Design the rear half of a sealed camera head. Datum: the seam with the front half, on the lens axis; x forward, z up.

The front half has a bore 60 × 38 mm with 6 mm corners, 0.5 mm wider all round for its first 6.5 mm. Its outside is 65 mm wide, from z = −22 to +23. Two M3 screws come up through it at x = 4, y = ±21.5.

The camera board is 32 mm square with M2 holes on a 28 mm square; its back belongs at x = 13.5, on 2 mm spacers.

Side plates hold this part between faces 56.4 mm apart, each by two M4 screws at x = −21.5, z = −8.3 and 7.7. They end at x = −11.5. A cable tube, 13.9 mm in diameter and 10 mm in bore, enters 6 mm deep at z = 3.7; it carries its own O-ring, 3 mm from its end. The body's wall is at x = −49.5, and the tube spans 16 mm.

Load: 200 N down at x = 34. IP67.

The tube's 16 mm span fixes the back face at x = −33.5. I mill the part from 6061-T6 as a neck 56.4 mm wide between the side plates, with a 65 mm flange, 5.5 mm thick, to meet the front half.

A spigot 11.5 mm long enters the front half with 0.05 mm a side. It carries the seal groove at x = 9, ahead of the two shell screws, so those holes stay outside the seal. Its root is fuller, to fill the wider mouth of the bore. The camera stands on the spigot's end.

The hollow behind the camera is cross-shaped. It leaves metal in the four corners for the M2 threads, and stops at x = −26. Two pockets 5 mm deep lighten the back wall and leave 2.5 mm to the hollow.

The load gives 100 N × 55.5 mm = 5.6 N·m a side, or 0.35 kN on each M4 at 16 mm pitch.

The part in FreeCAD (millimetres):

```python
"""Head rear."""

import math
import FreeCAD as App
import Part
from FreeCAD import Vector

SEAL_W = 2
SEAL_DEPTH = 1.15
TUBE_Z = 38
TUBE_D = 14
TUBE_BORE = 10
TUBE_SEAT = 6
BRACKET_Y = 28.2
BRACKET_HEAD_SCREWS = [(128, 26), (128, 42)]
HEAD_X0 = 116
HEAD_SEAM = 149.5
HEAD_Z = 34.3
HEAD_W = 65
HEAD_UP, HEAD_DOWN, HEAD_CROWN_R, HEAD_CORNER, HEAD_NECK_CORNER, HEAD_SLOPE = 23, 22, 300, 4, 1, 2
HEAD_FLANGE_T = 5.5
HEAD_REAR_L = HEAD_SEAM - HEAD_X0
HEAD_ROOM = (60, 38, 6)
SPIGOT_L, SPIGOT_PLAY, SPIGOT_GROOVE_AT, SHELL_LEAD_IN = 11.5, 0.1, 9, 0.5
RELIEF = 0.5
SPIGOT_ROOT_L = 6.3
HEAD_SCREW_AT, HEAD_SCREW_Y = 4, 21.5  # from below
HOLLOW, HOLLOW_CROSS, HOLLOW_R, HOLLOW_END = (37, 23.4), (23.4, 32), 4.2, -26
HEAD_POCKET_Y, HEAD_POCKET, HEAD_POCKET_DEPTH = 17, (15, 36, 4.2), 5  # in the back wall
CAMERA_HOLES = 28
PITCH = {2: 0.4, 2.5: 0.45, 3: 0.5, 4: 0.7, 5: 0.8, 6: 1}
PX = Vector(1, 0, 0)
MX = Vector(-1, 0, 0)
PY = Vector(0, 1, 0)
MZ = Vector(0, 0, -1)
BOTH = (-1, 1)


class Holes:
    """One line of a hole table: the mouths lie at "at", on a face that looks along "out"."""

    def __init__(self, name, at, out, d, depth, kind="drill", through=False, mouth=0, pitch=0):
        self.name = name
        self.at = at
        self.out = out
        self.d = d
        self.depth = depth
        self.kind = kind  # drill, flat (square bottom), ream, bore or tap
        self.through = through
        self.mouth = mouth  # diameter of a 90 degree countersink or lead-in
        self.pitch = pitch


def tapped(name, at, out, m, depth, through=False, pitch=0):
    return Holes(name, at, out, m, depth, "tap", through, pitch=pitch or PITCH[m])


def cut_holes(part, table):
    """Cuts the holes of a table into the part."""
    for h in table:
        inward = h.out * -1
        for p in h.at:
            p = Vector(*p)
            part = part.cut(Part.makeCylinder(h.d / 2, h.depth, p, inward))
            if h.kind == "tap" and not h.through:
                part = part.cut(Part.makeCylinder((h.d - h.pitch) / 2, h.depth + 2 * h.pitch, p, inward))
            if h.kind == "ream" and not h.through:
                part = part.cut(Part.makeCylinder(round(h.d - 0.2, 1) / 2, h.depth + 0.5, p, inward))
            if h.mouth:
                part = part.cut(Part.makeCone(h.mouth / 2, h.d / 2, (h.mouth - h.d) / 2, p, inward))
    return part


def at_z(points, z):
    return [(x, y, z) for x, y in points]


def grown(shape, by):
    """Length, width and corner radius of a rounded rectangle, grown all round."""
    return shape[0] + 2 * by, shape[1] + 2 * by, shape[2] + by


HEAD_RELIEF = grown(HEAD_ROOM, RELIEF)
SPIGOT, SPIGOT_ROOT = grown(HEAD_ROOM, -SPIGOT_PLAY / 2), grown(HEAD_RELIEF, -SPIGOT_PLAY / 2)


def at_x(points, x):
    return [(x, y, z) for y, z in points]


def round_corners(prism, radius):
    """Rounds the edges that run along X."""
    return prism.makeFillet(radius, [e for e in prism.Edges if e.BoundBox.XLength > 1])


def rounded_block(shape, x, length, y=0):
    """A rounded rectangle across the head, extruded from x toward the front."""
    width, height, radius = shape
    return round_corners(Part.makeBox(length, width, height, Vector(x, y - width / 2, -height / 2)), radius)


def head_block(width, corner, length):
    """Across the head: a flat bottom and a crowned top; extruded toward the back."""
    edge = HEAD_UP - HEAD_CROWN_R + math.sqrt(HEAD_CROWN_R ** 2 - (width / 2) ** 2)
    left, right = Vector(0, -width / 2, edge), Vector(0, width / 2, edge)
    sides = Part.makePolygon([left, Vector(0, -width / 2, -HEAD_DOWN), Vector(0, width / 2, -HEAD_DOWN), right])
    crown = Part.Arc(right, Vector(0, 0, HEAD_UP), left).toShape()
    outline = Part.Face(Part.Wire(sides.Edges + [crown]))
    return round_corners(outline.extrude(MX * length), corner)


def head_slope(way):
    """The facet that falls from the seam toward the front (1) or the back (-1)."""
    return App.Placement(Vector(0, 0, HEAD_UP - 0.05), App.Rotation(PY, way * HEAD_SLOPE))


CAMERA_SCREWS = [(a * CAMERA_HOLES / 2, b * CAMERA_HOLES / 2) for a in BOTH for b in BOTH]
HEAD_SCREWS = [(HEAD_SCREW_AT, s * HEAD_SCREW_Y) for s in BOTH]
HEAD_REAR_HOLES = [
    tapped("camera screws", at_x(CAMERA_SCREWS, SPIGOT_L), PX, 2, 5.2),
    Holes("cable tube seat", [(-HEAD_REAR_L, 0, TUBE_Z - HEAD_Z)], MX, TUBE_D, TUBE_SEAT, "bore", mouth=TUBE_D + 1),
    Holes("cable way", [(-HEAD_REAR_L, 0, TUBE_Z - HEAD_Z)], MX, TUBE_BORE, HEAD_REAR_L + HOLLOW_END, through=True),
    tapped("shell screws", at_z(HEAD_SCREWS, -SPIGOT_ROOT[1] / 2), MZ, 3, 6.3),
    *[tapped("bracket screws", [(x - HEAD_SEAM, s * BRACKET_Y, z - HEAD_Z) for x, z in BRACKET_HEAD_SCREWS], PY * s, 4, 6.1) for s in BOTH],
]


def hollow_room():
    """The room behind the camera; the corners stay, for its screws."""
    length = SPIGOT_L - HOLLOW_END
    room = rounded_block((*HOLLOW, HOLLOW_R), HOLLOW_END, length)
    cross = rounded_block((*HOLLOW_CROSS, HOLLOW_R), HOLLOW_END, length)
    return room.fuse(cross).removeSplitter()


shell = head_block(HEAD_W, HEAD_CORNER, HEAD_FLANGE_T)
shell = shell.fuse(head_block(2 * BRACKET_Y, HEAD_NECK_CORNER, HEAD_REAR_L)).removeSplitter()
above = Part.makeBox(2 * HEAD_W, 2 * HEAD_W, HEAD_UP, Vector(-HEAD_W, -HEAD_W, 0))
shell = shell.cut(above.transformed(head_slope(-1).toMatrix()))

spigot = rounded_block(SPIGOT, 0, SPIGOT_L)
spigot = spigot.makeChamfer(SHELL_LEAD_IN, [e for e in spigot.Edges if e.BoundBox.XMin > SPIGOT_L - 0.01])
spigot = spigot.fuse(rounded_block(SPIGOT_ROOT, 0, SPIGOT_ROOT_L)).removeSplitter()
groove = rounded_block(HEAD_ROOM, SPIGOT_GROOVE_AT - SEAL_W / 2, SEAL_W)
groove = groove.cut(rounded_block(grown(HEAD_ROOM, -SEAL_DEPTH), SPIGOT_GROOVE_AT - SEAL_W / 2, SEAL_W))
shell = shell.fuse(spigot.cut(groove)).removeSplitter()

shell = shell.cut(hollow_room())
for s in BOTH:
    shell = shell.cut(rounded_block(HEAD_POCKET, -HEAD_REAR_L, HEAD_POCKET_DEPTH, s * HEAD_POCKET_Y))
shell = cut_holes(shell, HEAD_REAR_HOLES)

result = shell.removeSplitter()
Part.show(result)
```
